A sensor reads the angle of a steering pinion from a small magnet that turns with it. The magnet needs a carrier on the pinion's end.

- Pinion: steel, with an open bore of 14 mm and a keyway 5 mm wide and 2.3 deep along all of it; at least 20 mm of its depth is free. Its end face is the datum.
- Magnet: 6 mm diameter, 2.5 thick, magnetised across. At least 5 mm must separate it from any steel.
- Sensor: a fixed face 8.5 mm from the datum, in a recess of 22 mm diameter. The magnet should run 0.5 mm from that face, centred on the axis.
- The carrier must not disturb the field, and bears no load but its own.
- Greasy surroundings, closed to the weather. 100 a year.

Steel would draw the field away from the sensor, so the carrier is aluminium 6061. It is round throughout and has to run true, which makes it a plain turned part.

A shank of 13.9 mm diameter and 8 mm length is glued into the pinion's bore. The 0.05 mm gap all round, but for the keyway, leaves room for adhesive and still centres it. An 18 mm shoulder bears on the pinion's end and sets the height without measuring; it turns inside the 22 mm recess with 2 mm to spare.

The head stands 8 mm out, which leaves the 0.5 mm asked for in front of the sensor. The magnet is glued flush into a seat 6.1 mm wide and 2.5 deep, so 5.5 mm of aluminium lies between it and the steel. Seat, head and shank are turned in one setting before parting off: the shank centres the carrier, so the seat must run true to it to keep the magnet on the axis.

The part in build123d (millimetres):

```python
"""Magnet holder."""

from functools import cache
from build123d import *

PINION_BORE = 14
MAGNET_D, MAGNET_T, HOLDER_OUT = 6, 2.5, 8  # the holder keeps the magnet 5.5 off the steel


def outline(points, plane=Plane.XY):
    """A polygon; a third number rounds that corner."""
    with BuildSketch(plane) as sketch:
        Polygon(*[p[:2] for p in points], align=None)
        for u, v, *radius in points:
            if radius:
                fillet(sketch.vertices().sort_by_distance((u, v, 0))[0], radius[0])
    return sketch.sketch


def half_section(points):
    """The (r, z) outline of a round piece, ready to revolve about z."""
    return outline(points, Plane.XZ)


HOLDER_OUTSIDE = [(PINION_BORE / 2 - 0.55, -8), (PINION_BORE / 2 - 0.05, -7.5), (PINION_BORE / 2 - 0.05, 0), (9, 0), (9, HOLDER_OUT - 0.5), (8.5, HOLDER_OUT)]
MAGNET_SEAT = MAGNET_D + 0.1


@cache
def make_magnet_holder():
    """Its shoulder bears on the pinion's end at z = 0; aluminium leaves the magnet's field alone."""
    with BuildPart() as holder:
        revolve(half_section([(0, HOLDER_OUTSIDE[0][1]), *HOLDER_OUTSIDE, (0, HOLDER_OUT)]), Axis.Z)
        with Locations((0, 0, HOLDER_OUT)):
            Hole(MAGNET_SEAT / 2, MAGNET_T)
    return holder.part


result = make_magnet_holder()
```
